A thin-walled crossbar has to take four M6 fastenings through its top without denting. Two are spring hooks that pull up with up to 460 N each, held by a washer and lock nut. The other two are M6 x 12 socket screws that go up into a jack's base, whose thread is 9 mm deep.

Datum is the underside of the bar's top wall. That wall is 1.5 thick, with a 6.6 mm hole. The bottom wall's outer face is 38.5 mm lower, also 1.5 thick, with a 20.5 mm hole on the same axis.

Everything is tightened from below with a socket up to 15 mm outside. Nothing may stick out underneath. One design should serve all four places, so 12,000 a year.

A deep cup with its closed end up spans the bar. It bears under the top wall and is welded into the bottom one, so both thin walls share the pull.

It is 20 mm outside, which slips into the 20.5 hole, and 38.5 long, which ends flush. The 16 mm bore takes the 15 mm socket and leaves a 2 mm wall.

The floor is 3 mm thick with a 6.6 hole. With the bar's wall, that puts 4.5 mm under the screw's head. The M6 x 12 then engages 7.5 mm and stays clear of the end of the 9 mm thread.

The load is small and the piece is welded, so S235 is enough. At 12,000 a year it is quick bar work: drill from the open end, finish the floor with a flat-bottomed drill, part off, face. An ordinary 16 mm drill can only rough the bore, since its point is 4.8 mm long and the floor is 3 mm thick.

CAD program (build123d, mm):

```python
"""Hook cup. Bears under the crossbar's top wall and is welded into its bottom one, so that both carry a hook or a jack screw; origin on top"""

from build123d import *

BAR_H = 40
BAR_T = 1.5
HOOK_HOLE = 6.6
HOOK_CUP_D = 20
HOOK_CUP_BORE = 16
HOOK_CUP_T = 3
HANGING = (Align.CENTER, Align.CENTER, Align.MAX)

with BuildPart() as cup:
    Cylinder(HOOK_CUP_D / 2, BAR_H - BAR_T, align=HANGING)
    Hole(HOOK_HOLE / 2)
    with Locations((0, 0, -HOOK_CUP_T)):
        Cylinder(HOOK_CUP_BORE / 2, BAR_H, align=HANGING, mode=Mode.SUBTRACT)

result = cup.part
```
